One spring must press a top-hinged lid shut and also hold it open at about 110°, with no more than 10 N needed at the lid's edge, 86 mm from the hinge axis. Measured from that axis, y up and z away from the wall, it sits in a plastic pocket 32.5 mm wide from y −9.0 to 0.9, with its floor at z −17.2 and open in front. A knuckle of 3.5 mm radius turns above it and carries a lobe 31 mm wide with a 0.6 mm nose, 5.4 mm from the axis, that points to the wall when the lid is shut and swings downward as it opens. Yearly need: 30,000.

I fold a hairpin from stainless spring strip, 0.46 mm thick and 32 mm wide. One leg lies along the pocket's lower side and the other stands against the knuckle, so the whole fold flexes when the nose pushes the leaf back 1.9 mm.

The upper leg touches the knuckle slightly to the wall side of the axis, which turns the lid shut. Near the axis its tip bends away by 50° and leaves a ridge. Once past it, the lobe rests behind the ridge and the lid stays up. Inside bends of 1.9 mm, four thicknesses, let the hard strip fold without cracking. A 0.4 mm tooth on each edge of the lower leg bites into the pocket's side, so no screw is needed.

The program draws the spring in its free shape, as it is folded. Folded to the shape it takes under the shut lid, it would only touch the knuckle and not press the lid shut. So I open the fold by 4.6°, and the free upper leg stands 1.3 mm higher where it meets the knuckle. The shut lid presses it down by those 1.3 mm, and the nose by up to 1.9 mm more.

CAD program (OpenSCAD, mm):

```openscad
// Lid spring in its free shape, before the lid presses its upper leg down.
//
// Origin on the wall at the middle of the housing's face, y up, z out of the wall; the hinge axis is at y 41.5, z 28.

$fn = 96;

DEPTH = 30.5;
FINE_DRAFT = 0.5;
PLAY = 0.3;
HINGE_Y = 41.5;
HINGE_Z = 28;
KNUCKLE_R = 3.5;
LOBE_OFFSET = 0.7;
LEAF_W = 32;
LEAF_T = 0.46;
LEAF_R = 1.9;
LEAF_SLOPE = 2;  // of the upper leg under the shut lid
LEAF_PRELOAD = 1.3;  // how much higher the free upper leg stands where it meets the knuckle
// its bent tip and the teeth on its edges
RIDGE_TURN = 50;
RIDGE_L = 2.8;
TOOTH = 0.4;
TOOTH_Z = [25, 27];
POCKET_Y = 32.5;
POCKET_Z = 10.8;

function polar(r, angle) = r * [cos(angle), sin(angle)];

// The hairpin's free middle line, as [y, z]: along the pocket's lower side, up its back, along the opened upper leg, and down to its tip
back = POCKET_Z + LEAF_T / 2;
bend = LEAF_R + LEAF_T / 2;
lower = [for (z = [DEPTH - PLAY, back]) [POCKET_Y + LEAF_T / 2 + (DEPTH - z) * tan(FINE_DRAFT), z]];
touch = [HINGE_Y, HINGE_Z - LOBE_OFFSET] + polar(KNUCKLE_R + LEAF_T / 2, 180 + LEAF_SLOPE);
fold = [touch[0] + (touch[1] - back) * tan(LEAF_SLOPE), back];
// The upper leg is swung up about the fold by the preload, a small angle in degrees
free = 90 + LEAF_SLOPE - LEAF_PRELOAD / (touch[1] - back) * 180 / PI;
ridge = fold + polar(norm(touch - fold) + bend * tan(RIDGE_TURN / 2), free);
tip = ridge + polar(RIDGE_L, free + RIDGE_TURN);
leaf_line = [lower[0], lower[1], fold, ridge, tip];
headings = [FINE_DRAFT - 90, 0, free, free + RIDGE_TURN];  // of the line's straight stretches

// Centre of the bend at corner i of the middle line
function bend_centre(i) =
    let (m = polar(1, headings[i - 1] + 90), n = polar(1, headings[i] + 90))
    leaf_line[i] + (m + n) * bend / (1 + m * n);

// The middle line moved sideways, towards the inside of its bends, with round corners
function leaf_side(distance) = let (steps = $fn / 4) concat(
    [leaf_line[0] + polar(distance, headings[0] + 90)],
    [for (i = [1:3], k = [0:steps])
        bend_centre(i) + polar(bend - distance,
            headings[i - 1] + (headings[i] - headings[i - 1]) * k / steps - 90)],
    [leaf_line[4] + polar(distance, headings[3] + 90)]
);

module leaf(width) {
    inner = leaf_side(LEAF_T / 2);
    outer = leaf_side(-LEAF_T / 2);
    rotate([90, 0, 90])
        linear_extrude(width, center = true)
            polygon(concat(inner, [for (i = [len(outer) - 1:-1:0]) outer[i]]));
}

// A tooth on each edge of the lower leg bites into the pocket's side.
// This block spans the lower leg's thickness and stays clear of the upper leg.
module teeth() {
    start = TOOTH_Z[0] - DEPTH;
    end = TOOTH_Z[1] - DEPTH;
    translate([0, POCKET_Y, DEPTH])
        rotate([90 + FINE_DRAFT, 0, 0])
            linear_extrude(2 * LEAF_R, center = true)
                polygon([
                    [-LEAF_W / 2, start],
                    [LEAF_W / 2, start],
                    [LEAF_W / 2 + TOOTH, end],
                    [-LEAF_W / 2 - TOOTH, end]
                ]);
}

// The strip is trimmed to the leaf's width, except at the teeth
intersection() {
    leaf(LEAF_W + 4 * TOOTH);
    union() {
        cube([LEAF_W, 2 * HINGE_Y, 2 * HINGE_Y], center = true);
        teeth();
    }
}
```
